Closing the underside of a small servo, this cover meets the shell above, the middle case, at z 3.5 mm, on an outline of 16 x 31 with R1.2 corners and 0.9 mm walls; z counts up from the servo's outer floor and y from its centre toward the lead. That shell has room for a lip only in a bay 14.2 wide, from y -3.5 to its screw columns at y 11.85, with R0.45 corners; toward the other end it is solid round the motor. It must keep a circuit board, 13.8 mm wide, from dropping below z 4.2 between y -1.2 and 13.6, clear a motor that stands about y -7.9, its 13 mm can ending at z 2.2 and its 11 mm tail at z 1.3, and hold the lower part of a rubber grommet whose neck, moulded 5.7 x 2.9 mm, is squeezed to 5.4 mm wide and z 1.5 to 4.1 at the lead end and whose flange catches inside. Four 1.6 x 22 screws with 3 mm heads, 1.3 high, clamp it at (±6.1, ±13.6), tips at z 23.4. Dust and oil mist surround it, and 30,000 a year are wanted.

The cover is a shallow tray with several small duties, which suits a moulding in PA6-GF30. The floor is 0.9 mm thick and stays 0.4 mm clear of the motor. The two screw columns at the motor's end are cut back by a round pocket 13.4 mm in diameter about the motor's axis, from z 2 up, which leaves 0.2 mm under the can and round it. Uncut, their feet reach z 2.15, only 0.05 mm under the can, and the columns pass 0.1 mm beside it, which the scatter of the mouldings and the motor can use up. Between the pocket and the recesses for the screw heads, 0.6 mm of plastic remains.

Tips at z 23.4 on 22 mm screws put the heads' seats at z 1.4. The heads then sink into the corners, and 2.1 mm of column remains to be clamped. The recesses are open to the outside.

Along both sides a lip about 0.7 mm thick rises to z 4.2. It locates the cover in the shell with 0.05 mm of play, covers that part of the seam against dust and carries the board's edges. Below the seam the lips run on into the screw columns; a gap there would ask for a steel blade 0.05 mm thick in the mould.

The grommet's notch stops at z 1.5. That leaves a sill 0.6 mm high above the floor, behind which the flange catches.

The part in CadQuery (millimetres):

```python
"""Bottom cover."""

import cadquery as cq

CASE_W, CASE_L, CASE_R = 16, 31, 1.2  # at the lower seam, where the case is widest
WALL = 0.9
DRAFT = 0.5
FLOOR_EDGE = 0.7
CORNER_R = WALL / 2  # where the middle case's walls meet inside
LOWER_SEAM_Z = 3.5
ROOM_W, ROOM_L = CASE_W - 2 * WALL, CASE_L - 2 * WALL
LIP_T, LIP_H, LIP_PLAY = 0.7, 0.7, 0.05  # the lips that locate one shell in the next
SINK = 0.2
BAY_Y = -3.5
MOTOR_Y = -7.9
MOTOR_POCKET_D, MOTOR_POCKET_Z = 13.4, 2  # leaves 0.2 mm round the motor's can and under it
SCREW_X = 6.1
SCREW_Y = 13.6
SCREW_HOLE = 1.8
COLUMN_R = 1.75
HEAD_R = 1.6
HEAD_Z = 1.4
FOOT_H = 2.15
BOARD_Z = LOWER_SEAM_Z + LIP_H
NECK_W, NECK_H, SILL = 5.4, 2.6, 0.6  # the grommet's notch lies across the lower seam, over a sill
LEAD_Z = WALL + SILL + NECK_H / 2
UP = (True, True, False)
CORNERS = [(sx * SCREW_X, sy * SCREW_Y) for sx in (-1, 1) for sy in (-1, 1)]


def level(z):
    return cq.Workplane("XY", origin=(0, 0, z))


def corner_blocks(z, radius, height):
    """Four blocks that fill the case's corners, each rounded about its screw."""
    reach = 3 * radius
    shift = reach / 2 - radius
    return (
        level(z)
        .rarray(2 * (SCREW_X + shift), 2 * (SCREW_Y + shift), 2, 2)
        .rect(reach, reach)
        .extrude(height)
        .edges("|Z")
        .fillet(radius)
    )


def room(z, width, length, column_r, height):
    """The inside of a shell: a rectangle less the four screw columns."""
    return level(z).box(width, length, height, centered=UP).cut(corner_blocks(z, column_r, height))


def grommet_notch():
    return cq.Workplane("XY", origin=(0, CASE_L / 2, LEAD_Z)).box(NECK_W, 2 * WALL + SINK, NECK_H)


lip_x = ROOM_W / 2 - LIP_PLAY
lip_from, lip_to = BAY_Y + LIP_PLAY, SCREW_Y - COLUMN_R - LIP_PLAY
lip_profile = [
    (lip_x + 0.2, WALL),
    (lip_x + 0.2, LOWER_SEAM_Z),
    (lip_x, LOWER_SEAM_Z),
    (lip_x - 0.03, BOARD_Z - 0.2),
    (lip_x - 0.2, BOARD_Z),
    (lip_x - LIP_T - 0.05, BOARD_Z),
    (lip_x - LIP_T - 0.1, WALL),
]


def lips(length):
    """Both lips, from lip_to towards the motor; a negative length runs the other way."""
    return (
        cq.Workplane("XZ", origin=(0, lip_to, 0))
        .polyline(lip_profile)
        .close()
        .extrude(length)
        .mirror("YZ", union=True)
    )


outline = cq.Sketch().rect(CASE_W, CASE_L).vertices().fillet(CASE_R)
cover = (
    level(LOWER_SEAM_Z)
    .workplane(invert=True)
    .placeSketch(outline)
    .extrude(LOWER_SEAM_Z, taper=DRAFT)
    .faces("<Z")
    .edges()
    .fillet(FLOOR_EDGE)
)

# Tray; the screw columns stand on wider feet
cover = cover.cut(room(FOOT_H, ROOM_W, ROOM_L, COLUMN_R, LOWER_SEAM_Z - FOOT_H))
cover = cover.cut(room(WALL, ROOM_W, ROOM_L, HEAD_R + LIP_T, FOOT_H - WALL))

# Round pocket that cuts the columns and their feet back from the motor; it stops short of the end wall, which the full circle would just touch
motor_pocket = (
    level(MOTOR_POCKET_Z)
    .center(0, MOTOR_Y)
    .circle(MOTOR_POCKET_D / 2)
    .extrude(LOWER_SEAM_Z - MOTOR_POCKET_Z)
    .intersect(cq.Workplane("XY").box(CASE_W, 2 * SCREW_Y, 2 * BOARD_Z))
)
cover = cover.cut(motor_pocket)

# Lips that enter the middle case and carry the board's edges
cover = cover.union(lips(lip_to - lip_from))

# Below the seam they run on into the screw columns
below_seam = cq.Workplane("XY").box(CASE_W, CASE_L, LOWER_SEAM_Z, centered=UP)
cover = cover.union(lips(-(LIP_PLAY + SINK)).intersect(below_seam))

# Their ends are chamfered to clear the middle case's rounded corners
lip_ends = (
    level(LOWER_SEAM_Z)
    .pushPoints([(side * lip_x, y) for side in (-1, 1) for y in (lip_from, lip_to)])
    .polygon(4, 2 * CORNER_R)
    .extrude(LIP_H)
)
cover = cover.cut(lip_ends)

# Open corner recesses for the screw heads, and the grommet's notch
cover = cover.cut(corner_blocks(0, HEAD_R, HEAD_Z))
cover = cover.cut(level(0).pushPoints(CORNERS).circle(SCREW_HOLE / 2).extrude(LOWER_SEAM_Z))
cover = cover.cut(grommet_notch())

result = cover
```
